Hold a small gear motor against the outside of a steel beam wall, so that a toothed belt can drive a ball screw inside the beam. The motor's axis lies parallel to the wall, 29.5 mm out from it and level with the screw, whose axis is 137.5 mm away. The motor is 45 mm in diameter and weighs 1.1 kg; its face has a 24 mm pilot, 2 mm high, and four M4 threads on a 35 mm circle. The belt runs 19.5 mm in front of that face, on a pulley with rims 36.7 mm across, the nearer one 13.5 mm in front of the face; it pulls toward the wall with up to 400 N, and must be tensioned here. The wall has four M5 threads, 18 and 36 mm behind the motor's face, 31 mm either side of the axis. A cover leaves 55 mm of depth. It works indoors in an X-ray stand built 120 times a year.

An angle does the job: one leg on the wall, one standing up as the motor's flange. It is laser-cut from 3 mm S235, folded once and zinc-plated.

The belt runs 18 mm ahead of the flange's middle, so its 400 N bends the upright leg with 7.2 N m. Beside the pilot hole 51.5 mm of the 76 mm width remain, 3 mm thick, which makes about 93 MPa, well under the steel's 235.

The 76 mm width also lets the four M5 screws sit beside the motor and not under it, so a key reaches them with the motor in place. The flange stands 52.5 mm off the wall, just past the motor's rim and inside the cover.

For belt tension, the pilot hole and the four screw holes are slots, 1.5 mm longer than they are wide, at right angles to the wall. The motor slides out until the belt is tight, and its screws then hold it. The pulley's rims stand over these screws and bar a straight key, so the screws need hexagon heads, on washers, and a flat 7 mm spanner, which has 10.5 mm between flange and rim. No separate tensioner is needed.

The part in build123d (millimetres):

```python
"""Motor bracket. Its slots let the motor move out and tighten the belt.

It is drawn in the beam's place: the wall's outside is at x = -165, with the motor toward +x; the motor's face is at y = -992,
with the belt toward -y; the axes of motor and screw are at z = -82.
"""

import math
from build123d import *

CLEAR = {3: 3.4, 4: 4.5, 5: 5.5, 6: 6.6, 8: 9, 10: 11, 12: 13.5}
BEAM_REAR = -165
SCREW_X = -273
SCREW_W = -82
PULLEY_TEETH = 20
BELT_PITCH = 5
BELT_TEETH = 75
SID_MOTOR_X = SCREW_X + (BELT_TEETH - PULLEY_TEETH) * BELT_PITCH / 2
SID_MOTOR_U = -992
SID_MOTOR_PCD = 35
BRACKET_T = 3
BRACKET_SCREWS = [(u, SCREW_W + s * 31) for u in (-974, -956) for s in (-1, 1)]
HIGH = (Align.CENTER, Align.CENTER, Align.MAX)
WAYS = {"+X": (1, 0, 0), "-X": (-1, 0, 0), "+Y": (0, 1, 0), "-Y": (0, -1, 0), "+Z": (0, 0, 1), "-Z": (0, 0, -1)}


def facing(way, x=0, y=0, z=0):
    """The plane through a point whose normal points that way."""
    return Plane((x, y, z), x_dir=(0, 1, 0) if "X" in way else (1, 0, 0), z_dir=WAYS[way])


def at(way, x=0, y=0, z=0):
    return facing(way, x, y, z).location


def polar(r, angle):
    return r * math.cos(math.radians(angle)), r * math.sin(math.radians(angle))


def bolt_circle(pcd, count, start=0, centre=(0, 0)):
    return [(centre[0] + x, centre[1] + y) for x, y in (polar(pcd / 2, start + 360 * k / count) for k in range(count))]


def inset(corners, by):
    """The line that runs this far to the right of the given one."""
    points = [Vector(*c[:2]) for c in corners]
    rights = [(b - a).normalized().cross(Vector(0, 0, 1)) for a, b in zip(points, points[1:])]
    shifts = [rights[0], *[(p + q) / (1 + p.dot(q)) for p, q in zip(rights, rights[1:])], rights[-1]]
    return [tuple(p + shift * by)[:2] for p, shift in zip(points, shifts)]


def strip(corners, t, r):
    """The edge of a sheet that is bent along this centre line with the inside radius r."""
    with BuildSketch() as shape:
        with BuildLine():
            FilletPolyline(*corners, radius=r + t / 2)
        trace(line_width=t)
    return shape.sketch


def drill(d, way, spots, depth):
    with Locations(*[at(way, *p) for p in spots]):
        Cylinder(d / 2, depth, align=HIGH, mode=Mode.SUBTRACT)


MOTOR_SPOTS = bolt_circle(SID_MOTOR_PCD, 4, 45)

u = SID_MOTOR_U - BRACKET_T
line = inset([(BEAM_REAR, u + 50), (BEAM_REAR, u), (SID_MOTOR_X + 23, u)], -BRACKET_T / 2)
with BuildPart() as bracket:
    extrude(Plane.XY.offset(SCREW_W - 38) * strip(line, BRACKET_T, BRACKET_T), 76, dir=(0, 0, 1))
    drill(CLEAR[5], "+X", [(BEAM_REAR + BRACKET_T, a, w) for a, w in BRACKET_SCREWS], BRACKET_T)
    with BuildSketch(facing("-Y", SID_MOTOR_X, u, SCREW_W)):
        SlotCenterToCenter(1.5, 24.5)
        with Locations(*MOTOR_SPOTS):
            SlotCenterToCenter(1.5, CLEAR[4])
    extrude(amount=-BRACKET_T, mode=Mode.SUBTRACT)

result = bracket.part
```
